- The protective conductor of a 125 A tap-off box, from trunk contact to load terminal.
- Datum: the load terminal's bolt axis at x = 0, its seat at z = 0, the bar's centreline at y = 0.
- Terminal: M8. Its seat ends at x = 9.5; a housing wall stands at x = -10.
- Earth post: M8 at x = 63, seat at z = -5.
- Trunk contact: M8 at x = 230, under the bar, top at z = -5.
- Moulded support: x = 251, z = -5, for a 4.2 mm tapping screw. The channel there is 20.6 mm wide.
- A cover wall stands at x = 262. A transformer stands 13 mm to one side of the centreline, from x = 10 to 40. Two hexagon posts, 8 mm across flats, carry a guard: one at x = 57, its axis 17.5 mm to the transformer's side, and one at x = 155, its axis 15 mm to the other side.
- Bolt washers are 18 mm across.
- Must conduct at least as well as 25 mm² of copper at the narrowest place.
- Dry air up to 65 °C. Yearly need: 1,500.

Four fixing points on two levels, 5 mm apart, decide the shape. A copper strip 20 x 3 mm fits the 20.6 mm channel and passes the transformer with 3 mm to spare. The guard post at x = 155 is closer: 0.4 mm remains if a corner of its hexagon faces the bar. At an 8.5 mm bolt hole (20 - 8.5) x 3 = 34.5 mm² remains, above the 25 mm² asked.

The step down is a joggle at 20 degrees between x = 17 and 31. There it is clear of the terminal's washer, which ends at x = 9, and leaves a flat run to the earth post. The ends stop 5.5 mm beyond the outer holes, which keeps the bar just inside the terminal's wall.

Holes and outline are cut in one stroke, so the three holes beyond the joggle keep their distances from each other. The joggle follows on the brake, and draws the terminal's hole about 0.7 mm towards them. An M8 bolt has only 0.25 mm of play each way in its hole, so the flat blank must be that 0.7 mm longer between x = 0 and 63, proved on a first bent piece. Tin keeps the bolted faces from oxidising. The small hole is 4.5 mm, for the tapping screw.

The part in FreeCAD (millimetres):

```python
"""Earth bar."""

from math import radians, tan

import FreeCAD as App
import Part
from FreeCAD import Vector

PITCH = 35
POLE_YS = [PITCH * k for k in (2, 1, 0, -1, -2)]  # N, L1, L2, L3, PE
FORK_X = 107
EARTH_LEAD = 5
BAR_SCREW_X = 21
BAR_W = 20
BAR_T = 3
BOLT_HOLE = 8.5
LOAD_X = -123
EARTH_POST = (-60, POLE_YS[4])
JOGGLE_X = -106


def bar(*holes, drop):
    """A copper bar with holes (x, d), the first at its origin; a joggle drops its far end."""
    start = holes[0][0]
    x0, x1, joggle = -holes[0][1] / 2 - 5.5, holes[-1][0] - start + holes[-1][1] / 2 + 5.5, JOGGLE_X - start
    foot = joggle + drop / tan(radians(20))
    miter = BAR_T / 2 * tan(radians(10))

    # Corners of the two bends, with the inside radius equal to the thickness
    top = [(joggle + miter, BAR_T), (foot + miter, BAR_T - drop)]
    bottom = [(joggle - miter, 0), (foot - miter, -drop)]
    outline = [(x0, 0), (x0, BAR_T), *top, (x1, BAR_T - drop), (x1, -drop), *reversed(bottom), (x0, 0)]
    profile = Part.makePolygon([Vector(x, -BAR_W / 2, z) for x, z in outline])
    body = Part.Face(profile).extrude(Vector(0, BAR_W, 0))
    for (x, z), r in zip(top + bottom, (2 * BAR_T, BAR_T, BAR_T, 2 * BAR_T)):
        corner = Vector(x, 0, z)
        edge = min(body.Edges, key=lambda e: e.CenterOfMass.distanceToPoint(corner))
        body = body.makeFillet(r, [edge])

    upright = [e for e in body.Edges if abs(e.tangentAt(e.FirstParameter).z) > 0.999]
    body = body.makeFillet(2, upright)
    drills = [Part.makeCylinder(d / 2, BAR_T + drop + 2, Vector(x - start, 0, -drop - 1)) for x, d in holes]
    return body.cut(drills)


result = bar((LOAD_X, BOLT_HOLE), (EARTH_POST[0], BOLT_HOLE), (FORK_X, BOLT_HOLE), (FORK_X + BAR_SCREW_X, 4.5), drop=EARTH_LEAD)
Part.show(result)
```
